An aileron servo hangs on a removable cover in the underside of a drone's wing. The skin there is only 0.7 mm thick and can't hold a screw. We need a piece inside the skin that stiffens the opening and takes the cover's screws.

- Cover: 76 × 62 mm, 1 mm thick, flush with the skin, corners of 5 mm radius. Four 2.2 mm tapping screws, 6.5 mm long, on a 67 × 53 mm pattern about its centre.
- The skin's opening is 0.3 mm larger all round.
- The servo goes in and out with the cover. It takes up 42 mm along the cover's short side, centred, and along the long side from 6 mm on one side of centre to 28 mm on the other.
- The servo pushes with up to 78 N, along the short side.
- Free height above the skin: 15 mm.
- The same piece for both wings; 300 a year.

Screws need depth and the rim needs only width, so the piece is a thin frame with four tall bosses. Sintered nylon 12 gives both at once, holds tapping screws and bonds to the skin. Nobody sees it, so it isn't painted.

The frame measures 88 × 74 mm and is 3.5 mm thick. Outside the opening about 5.7 mm of rim is glued to the skin. Inside, a ledge of 4 to 5 mm supports the cover's edge. The window of 68 × 52 mm lets the servo through, though the bosses reach about 3 mm into its corners.

The bosses are 6.4 mm across and 7 mm high, with 1.7 mm pilot holes. A screw passes 1 mm of cover and bites 5.5 mm. Each takes about 78 / 4 = 20 N sideways. The shape is symmetrical, so it fits either wing.

The model, in build123d:

```python
"""Bay surround. Bonded inside the lower skin round an opening; the cover is screwed to it."""

from build123d import *

CUT = Mode.SUBTRACT
UP = (Align.CENTER, Align.CENTER, Align.MIN)
BAY = (76, 62)
BAY_CORNER = 5
BAY_SCREWS = (67, 53)
BAY_RIM = 6


def corners(w, h):
    return [(i * w / 2, j * h / 2) for i in (-1, 1) for j in (-1, 1)]


with BuildPart() as surround:
    with BuildSketch():
        RectangleRounded(BAY[0] + 2 * BAY_RIM, BAY[1] + 2 * BAY_RIM, BAY_CORNER + BAY_RIM)
        RectangleRounded(BAY[0] - 8, BAY[1] - 10, 3, mode=CUT)
    extrude(amount=3.5)
    with Locations(corners(*BAY_SCREWS)):
        Cylinder(3.2, 7, align=UP)
        Cylinder(0.85, 7, align=UP, mode=CUT)

result = surround.part
```
